We need the visible cover of a life-size robot's left thigh, one a year. It carries only itself, some cloth and the odd knock.

Datum is the hip's axis: x outward, y back, z up. A 25 mm square bone runs down z to the knee at z = -460. Four M4 stand-offs on it end at x = ±72.5, z = -200 and at x = ±62.5, z = -275. Two actuators, up to 38 mm thick, run at x = 35.5, one before the bone and one behind; the front one should be visible near the cover's top.

The saddle's edge reaches x = -48 between z = -85 and -53. The hip swings 120 degrees forward, and the calf folds back to 138 degrees. A knee cloth of 74 mm inside radius hangs from the front at z = -318, leaning 7 degrees. A side cloth lies at x = 87, near z = -105. The cover goes on before the knee is joined.

It can slide over the bone's open end, so it needs no seam. I print it in one piece in PETG, lying on its back: the layers then run along the limb, and a knock doesn't split it across. It is filled and painted.

The wall is 2.5 mm and the length 285 mm. Inside, a conical pad grows to each stand-off, and leaves 4 mm under the screw's head.

The trim lines come from the neighbours. On the inner side the top edge drops to about z = -168, well below the saddle, while the outer side runs up to z = -63. Behind the knee a scallop rises to about z = -266, where the folded calf comes.

A 20 × 34 mm window in front shows the actuator. The knee cloth gets a raised band of 74 mm radius, and the side cloth a flat pad at x = 87, so that their hook tape lies on true surfaces.

CAD program (build123d, mm):

```python
"""Left thigh shell."""

import math
from collections import namedtuple
from functools import cache
from itertools import accumulate
from build123d import *

LEFT, RIGHT = 1, -1
WALL = 2.5
THIGH_ROWS = [(-348, -68, 69, -69, 64, 2.1), (-300, -73, 74, -73, 70, 2.1), (-230, -82, 79, -80, 77, 2.2), (-160, -89, 82, -87, 84, 2.2), (-63, -87, 84, -88, 88, 2.3)]
THIGH_TOP = [(75, -48, -40), (68, -57, -70), (50, -73, -112), (12, -86, -144), (-50, -76, -162), (-78, -48, -166), (-89, -2, -168), (-78, 45, -166), (-50, 73, -162), (12, 84, -144), (50, 72, -110), (68, 56, -70), (75, 48, -40)]
KNEE_HOLLOW = [(68, 3, -356), (68, 20, -328), (64, 38, -290), (40, 64, -266), (0, 72, -280), (-38, 59, -308), (-58, 38, -326), (-65, 22, -339), (-67, 3, -356)]
LEG_TUBE = 25
SHELL_GRIP = 4  # under each shell screw's head
X, Y, Z = Vector(1, 0, 0), Vector(0, 1, 0), Vector(0, 0, 1)
THIGH_POSTS = [(way * LEG_TUBE / 2 + Z * z, way, long) for z, long in ((-200, 60), (-275, 50)) for way in (X, -X)]
KNEE_COVER_TOP = -318
KNEE_COVER_LEAN = 7
Cloth = namedtuple("Cloth", "r start corners")  # rolled round an axis: its inside, the degrees at which it starts, and its pattern's corners in millimetres round and down from there
CLOTHS = {"Knee cover": Cloth(74, -147, [(0, 84), (0, 110), (8, 172), (16, 208), (70, 236), (145, 234), (158, 150), (160, 100), (161, 0), (34, 0), (18, 50)]),
          "Black elbow pad": Cloth(60, -5, [(0, 30), (0, 44), (26, 62), (46, 88), (52, 112), (190, 112), (200, 80), (202, 46), (176, 30), (146, 0), (46, 0)]),
          "Blue elbow pad": Cloth(46, -15, [(0, 0), (0, 62), (30, 70), (84, 52), (124, 44), (124, 0)])}
HIP_PANEL_X = 87


def flex(angle):
    """A hanging link swung forward."""
    return Rot(-angle, 0, 0)


def facing(at, z, x=None):
    """The place at a point, with its z along a direction."""
    return Plane(at, z_dir=z, x_dir=x).location


def between(rows, z):
    """The row at z, on smooth curves through the given rows that never overshoot them."""
    k = max(i for i in range(len(rows) - 1) if i == 0 or rows[i][0] <= z)
    rate = lambda i: [(b - a) / (rows[i + 1][0] - rows[i][0]) for a, b in zip(rows[i], rows[i + 1])]
    slope = lambda i: rate(0) if i == 0 else rate(i - 1) if i == len(rows) - 1 else [2 * p * q / (p + q) if p * q > 0 else 0 for p, q in zip(rate(i - 1), rate(i))]
    h = rows[k + 1][0] - rows[k][0]
    t = (z - rows[k][0]) / h
    return [(1 + 2 * t) * (1 - t) ** 2 * a + t * (1 - t) ** 2 * h * p + t * t * (3 - 2 * t) * b + t * t * (t - 1) * h * q for a, b, p, q in zip(rows[k], rows[k + 1], slope(k), slope(k + 1))]


def rim(row, turn):
    """The point of a row's outline that lies so many radians round from its back."""
    z, x0, x1, y0, y1, n = row
    u, v = math.sin(turn), math.cos(turn)
    r = (abs(u) ** n + abs(v) ** n) ** (-1 / n)
    return Vector((x0 + x1 + (x1 - x0) * r * u) / 2, (y0 + y1 + (y1 - y0) * r * v) / 2, z)


def skin(rings, staved=False):
    smooth = lambda ring: Wire([Edge.make_spline(ring, periodic=True, parameters=list(range(len(ring) + 1)))])
    return Solid.make_loft([(Wire.make_polygon if staved else smooth)(ring) for ring in rings])


def relief(features, p):
    """How far the front of a body is raised at a point."""
    return (p.Y < 0) * sum(high * math.exp(-((s * p.X - at) / wide) ** 2 - ((p.Z - up - slope * (s * p.X - at)) / tall) ** 2) for at, up, wide, tall, high, slope in features for s in ((1, -1) if at else (1,)))


def body(rows, wall=0, count=12, around=20, roof=False, staved=False, features=()):
    """A smooth solid along z through the rows; with a wall, the room inside it, open at both ends unless it closes to a roof."""
    first, last = rows[0][0], rows[-1][0]
    rings = []
    for k in range(count):
        z = first + (last - first) * (math.sin(k / (count - 1) * math.pi / 2) if roof else k / (count - 1))
        row, ahead = between(rows, z), between(rows, z + 0.1)
        slopes = [abs(w - v) / 0.1 for v, w in zip(row[1:5], ahead[1:5])]
        row[1:5] = [v + wall * sign * (1 if roof else math.hypot(1, slope)) for v, slope, sign in zip(row[1:5], slopes, (1, -1, 1, -1))]
        row[0] += bool(wall) * ((k == count - 1 and not roof) - (k == 0)) / 2 - roof * wall * math.tan(math.atan(max(slopes)) / 2)
        rings.append([p - Y * relief(features, p) for p in (rim(row, 2 * math.pi * (i + staved / 2) / around) for i in range(around))])
    return skin(rings, staved)


def trim(plane, curve, closing, reach=400, both=True):
    """The waste to cut away, which lies between a curved trim line and the corners that close it."""
    with BuildSketch(plane, mode=Mode.PRIVATE) as waste:
        with BuildLine():
            Spline(*curve)
            Polyline(curve[-1], *closing, curve[0])
        make_face()
    return Solid.extrude(waste.sketch.faces()[0].moved(Pos(plane.z_dir * -reach * both)), plane.z_dir * reach * (1 + both))


Core = namedtuple("Core", "x0 x1 y top")  # the line or strip in a shell's middle, from which its wall is trimmed square


def from_core(core, p):
    return (p - Vector(min(max(p.X, core.x0), core.x1), core.y, min(p.Z, core.top))).normalized()


def trimmed(shell, core, line, closed=False, reach=13):
    """What is left of a shell that is cut through, square to its wall, along a line of points on its skin."""
    points = [Vector(p) for p in line]
    lengths = [0, *accumulate((b - a).length for a, b in zip(points, points[1:] + points[:1] * closed))]
    rails = [Edge.make_spline([p + from_core(core, p) * far for p in points], periodic=closed, parameters=lengths) for far in (-reach, reach)]
    return max(shell.split(Face.make_surface_from_curves(*rails), Keep.ALL), key=lambda s: s.bounding_box(optimal=False).diagonal)


def hollow(rows, posts, **more):
    """The room in a shell, less a conical pad for each stand-off."""
    pads = [Solid.make_cone(6, 6 + 40 * 0.6, 40, Plane(at + to * long, z_dir=to)) for at, to, long in posts]
    return body(rows, WALL, **more).cut(*pads)


def screw_seats(posts, hole=4.6):
    """A clearance hole and a counterbore for the screw's head at each stand-off."""
    return [Solid.make_cylinder(r, 60, Plane(at + to * (long + start), z_dir=to)) for at, to, long in posts for r, start in ((hole / 2, -1), (4.4, SHELL_GRIP))]


def land(r, z, high, arc, toward, at=(0, 0)):
    """A band of true radius on a shell, which carries the hook tape of a cloth panel."""
    return Solid.make_cylinder(r, high, angle=arc).moved(Pos(*at, z) * Rot(0, 0, toward - arc / 2))


KNEE_COVER = Pos(0, 0, KNEE_COVER_TOP) * flex(-KNEE_COVER_LEAN)
LYING = facing((0, 0, 0), -Y, Z)  # a limb's shell is printed on its back, with its length along x


def laid_down(shell, side=LEFT):
    """A left limb's shell, or its mirror image, as it lies in the printer."""
    with BuildPart() as lying:
        with Locations(LYING.inverse()):
            add(shell)
        if side == RIGHT:
            mirror(about=Plane.XZ, mode=Mode.REPLACE)
    return lying.part


@cache
def make_thigh_shell(side):
    with BuildPart() as shell:
        add(body(THIGH_ROWS))
        if side == LEFT:
            add(land(CLOTHS["Knee cover"].r, -16, 14, 60, -85).moved(KNEE_COVER))
            with Locations((HIP_PANEL_X - 10, 18, -105)):
                Box(20, 36, 30)
        add(hollow(THIGH_ROWS, THIGH_POSTS), mode=Mode.SUBTRACT)
        for line in (THIGH_TOP, KNEE_HOLLOW):
            add(trimmed(shell.part, Core(0, 0, 0, 0), line), mode=Mode.REPLACE)
        add(screw_seats(THIGH_POSTS), mode=Mode.SUBTRACT)
        if side == RIGHT:
            add(trim(Plane.YZ, [(-80, -92), (-40, -78), (0, -68), (80, -66)], [(80, -50), (-80, -50)]), mode=Mode.SUBTRACT)  # it stands raised, and its top lies in the pelvis's arch
        else:
            with Locations((36, -75, -158)):
                Box(20, 50, 34, mode=Mode.SUBTRACT)  # window over the hip actuator
    return laid_down(shell.part, side)


result = make_thigh_shell(LEFT)
```
